Please design the housing for the front bush of a switch's main shaft. The shaft is 20 mm and swings 60° each way from its middle place, for 1,000 operations.

The housing sits in a 4.76 mm steel plate with a 28 mm bore. Two M5 threads lie 22.5 mm from the shaft's axis, 90° apart, and are reached from the front; their screws have 9.5 mm heads. The bush is bought: 20 x 23 mm, with a 10 mm barrel and a 30 mm flange. It is pressed in from behind, and its flange must lie against the plate's rear face. Another crank turns on the shaft from 20 mm in front of the plate.

The drive's 80 N m acts on a crank at 40 mm, so allow 80 / 0.040 = 2.0 kN across the shaft. The air is indoor air, -25 to 40 °C. Quantity: 1,500 a year.

The bush barrel is 10 mm long and the plate only 4.76 mm thick, so the plate alone cannot hold it. A flanged housing adds the missing length. It is round apart from two screw holes, so it is turned from free-cutting steel, then drilled and zinc plated.

A 27.94 mm spigot fits the 28 mm bore and carries the side load, about 17 MPa for 2.0 kN, so the screws only hold the housing in. The spigot is as long as the plate is thick. Its end therefore lies flush, and the bush flange bears on both.

The 56.5 mm flange is 4 mm thick and leaves 3 mm outside the 5.5 mm screw holes. Plate and flange cover 8.8 mm of the barrel, and the boss in front takes the rest. At 34 mm diameter the boss clears the screw heads by 0.75 mm. It is 12 mm long and ends 4 mm short of the crank.

The model, in CadQuery:

```python
"""Main bearing."""

import math

import cadquery as cq

FRONT_T = 4.76
CLEAR = {4: 4.1, 5: 5.5, 6: 6.4, 8: 9, 10: 11, 12: 13}
PLAY = 0.06


def polar(radius, angle):
    return radius * math.cos(math.radians(angle)), radius * math.sin(math.radians(angle))


BEARING_SCREWS, BEARING_SEAT, BEARING_FLANGE = [polar(22.5, 135), polar(22.5, 225)], 28, 4
BUSH_D = 23

# Ends and shoulders are chamfered
seat = (
    cq.Workplane("XY")
    .circle((BEARING_SEAT - PLAY) / 2)
    .extrude(FRONT_T)
    .faces("<Z")
    .edges()
    .chamfer(0.5)
)
flange = (
    cq.Workplane("XY", origin=(0, 0, FRONT_T))
    .circle(56.5 / 2)
    .extrude(BEARING_FLANGE)
    .edges("%CIRCLE")
    .chamfer(0.5)
)
boss = (
    cq.Workplane("XY", origin=(0, 0, FRONT_T + BEARING_FLANGE))
    .circle(34 / 2)
    .extrude(12)
    .faces(">Z")
    .edges()
    .chamfer(1)
)

bearing = (
    seat.union(flange)
    .union(boss)
    .copyWorkplane(cq.Workplane("XY"))
    .circle(BUSH_D / 2)
    .cutThruAll()
    .pushPoints(BEARING_SCREWS)
    .circle(CLEAR[5] / 2)
    .cutThruAll()
)

result = bearing
```
